The user's left hand goes between this band and the side of a 1.85 kg tester. The band runs between two welded wire loops. Measured from the axis of the upper loop's outer bar, the lower one's is 110.6 mm away when the band is tight. The bars are 3.5 mm thick and 21 mm long in the straight.

Hook tape and loop tape, each 20 × 90 mm and 0.8 mm thick, will be sewn on to set the length. From tight, 35 mm of band must be let out to admit a hand. Each end pulls with up to 150 N. A separate pad goes round the band, so the band itself needn't be soft. The loops can't be opened. One is needed per tester, 2,000 a year.

Closed loops mean that the band must be threaded through and shut on itself. I use 20 mm webbing, 1.2 mm thick, hot cut to about 330 mm. It fits the 21 mm bars.

The band runs once between the bars at full length, turns round each, and its two ends lap by 92 mm. That takes the whole 90 mm tape. Let out by 35 mm, 55 mm of tape still holds. The two runs share 150 N, so the tape carries 75 N on 11 cm², or 6.8 N/cm². Ordinary hook-and-loop tape holds about 10 N/cm² in shear, but worn tape needs a test.

One turn has an inner radius of 1.85 mm, close round the wire. The other has 3.25 mm, which sets the second end 1.6 mm away from the first. That is exactly the room for both tapes, so the lap lies flat.

CAD program (CadQuery, mm):

```python
"""Hand strap."""

import cadquery as cq

PIN_X = 112
PIN_Y = 64
PIN_D = 3
WEB_T = 1.2
WEB_W = 20
WEB_PLAY = 0.1
WIRE_D = 3.5
OVAL_W = 9
EYE_R = WIRE_D / 2 + WEB_PLAY
TAB_SPAN = 12
TAB_ANGLES = (176, 136)
OVAL_ANGLES = (28, 0)
STRAP_LAP, TAPE_T = 92, 0.8  # hook-and-loop overlap; letting out 35 makes room for a hand


def webbing(width, legs, radii):
    """A band that starts on the side y < 0 of a bar at the origin, and runs its legs with a half turn of each inner radius between them."""
    first, middle, last = legs
    r1, r2 = radii
    o1, o2 = r1 + WEB_T, r2 + WEB_T
    y = r1 - r2  # centre of the second turn
    end = middle - last
    return (
        cq.Workplane("XY", origin=(0, 0, -width / 2))
        .moveTo(first, -o1)
        .lineTo(0, -o1)
        .threePointArc((-o1, 0), (0, o1))
        .lineTo(middle, o1)
        .threePointArc((middle + o2, y), (middle, y - o2))
        .lineTo(end, y - o2)
        .lineTo(end, y - r2)
        .lineTo(middle, y - r2)
        .threePointArc((middle + r2, y), (middle, r1))
        .lineTo(0, r1)
        .threePointArc((-r1, 0), (0, -r1))
        .lineTo(first, -r1)
        .close()
        .extrude(width)
    )


def hung(x, y, angle, eye=EYE_R):
    """The place of a loop that is drawn against the pin at (x, y)."""
    return cq.Location((x, y, 0), (0, 0, 1), angle) * cq.Location((eye - PIN_D / 2 - WEB_PLAY, 0, 0))


TABS = [hung(-PIN_X, s * PIN_Y, angle) for s, angle in zip((1, -1), TAB_ANGLES)]
OVALS = [tab * cq.Location((TAB_SPAN, 0, 0), (0, 0, 1), angle) for tab, angle in zip(TABS, OVAL_ANGLES)]
STRAP_TOP, STRAP_BOTTOM = [cq.Vector((oval * cq.Location((OVAL_W, 0, 0))).toTuple()[0]) for oval in OVALS]
STRAP_SPAN = (STRAP_BOTTOM - STRAP_TOP).Length
STRAP_LEG, STRAP_SHIFT = (STRAP_SPAN + STRAP_LAP) / 2, WEB_T / 2 + TAPE_T
STRAP_BAND = WEB_W, (STRAP_LEG, STRAP_SPAN - STRAP_SHIFT, STRAP_LEG - STRAP_SHIFT), (EYE_R, EYE_R + STRAP_SHIFT)

result = webbing(*STRAP_BAND)
```
